Four of these, stacked, form the insulation in a closed quartz can that works at up to 1,100 °C in vacuum, inert gas or oxygen. The can's bore is 105 mm and may come out 2% larger. Measured from the inner face of its closed end, the stack fills the depth from 10.8 to 54.2 mm, with a soft pad pressing on each end. It must block radiation, stop gas from circulating, and stay tight against the bore through repeated heating, without rubbing or giving off binder. The whole can has to stay light. With 400 cans a year, 1,600 pieces are needed.

Needled alumina fibre blanket, high-purity and binder-free, stands the temperature and keeps its spring when hot, which quartz felt does not. At 130 kg/m³ one disc weighs about 14 g.

The disc is 108 mm across, so it is pressed in by 3 mm. In a bore 2% over size, 107.1 mm, it still grips by 0.9 mm; cut to 105 mm it would leave a ring for gas and radiation to pass.

Each disc is 12 mm thick when free. Its share of the depth is 10.8 mm, so it is squeezed by about 10% and cannot shift or rub. A plain round outline and a single thickness let one steel-rule die cut them all from the roll, and the soft edge takes up the scatter of the glass.

The model, in CadQuery:

```python
"""Blanket disc."""

import cadquery as cq

LAYER_T = 12
BLANKET_D = 108  # still grips a bore that is 2% oversize
d = BLANKET_D

result = cq.Workplane("XY").circle(d / 2).extrude(LAYER_T)
```
